- Six of these stand between the two side plates of a rope head on a roof; 300 a year.
- The plates are 50 mm apart and are clamped by an M10 bolt through each piece.
- One is the axle of an acetal safety-line sheave, 49 mm wide with a 16.25 mm bore. The sheave must turn freely when the plates are clamped.
- The other five keep ropes in their grooves. Three have their centres 9.5 mm from the rim of a sheave with 4.8 mm rope; two are 9 mm from the rim of a sheave with 3 mm wire. No gap may exceed half the rope's thickness.
- Worst load: 2,830 N on the axle, when the safety line catches a falling machine.
- Rain, no lubrication.

One ring can serve as axle, spacer and rope keeper. Its length is the plates' gap, 50 mm, so the bolt clamps plates and sleeve solid while the 49 mm sheave keeps 1 mm of end play.

The outside is 15.92 mm, which gives the sheave 0.33 mm of running clearance. At the keeper places it leaves about 1.5 mm to the rim beside the 4.8 mm rope and 1 mm beside the 3 mm wire, so neither can slip out. The 10.2 mm bore fits closely on the bolt.

In a catch the sheave spreads 2,830 N along the sleeve. With the ends counted as merely resting on the plates, that is 2,830 x 50 / 8 = 17.7 N m, or 54 MPa without counting the bolt. Stainless 303 takes it, doesn't rust under the acetal and turns easily from bar. Edges are broken by 0.5 mm.

CAD program (build123d, mm):

```python
"""Head sleeve."""

from build123d import *

PIVOT_D, PIVOT_BORE, PIVOT_PLAY = 16, 10.2, 0.08
JIB_W = 50


def facing(origin, z, x=None):
    """A place at origin whose own z points along z."""
    return Plane(origin, x_dir=x, z_dir=z).location


Z = Vector(0, 0, 1)
UP = (Align.CENTER, Align.CENTER, Align.MIN)


def drill(d, spots, way, depth=None):
    """Holes of diameter d: right through along way, or depth deep from each spot."""
    with Locations(*[facing(spot, way) for spot in spots]):
        Cylinder(d / 2, depth or 400, align=UP if depth else Align.CENTER, mode=Mode.SUBTRACT)


def rod(d, z0, z1, at=Location(), mode=Mode.ADD):
    with Locations(at * Pos(0, 0, z0)):
        Cylinder(d / 2, z1 - z0, align=UP, mode=mode)


def end_edges(builder):
    groups = builder.edges().group_by(Axis.Z)
    return groups[0] + groups[-1]


outside = PIVOT_D - PIVOT_PLAY
bore = PIVOT_BORE
length = JIB_W
edge = 0.5

with BuildPart() as piece:
    rod(outside, 0, length)
    drill(bore, [(0, 0, 0)], Z, length)
    if edge:
        chamfer(end_edges(piece), edge)

result = piece.part
```
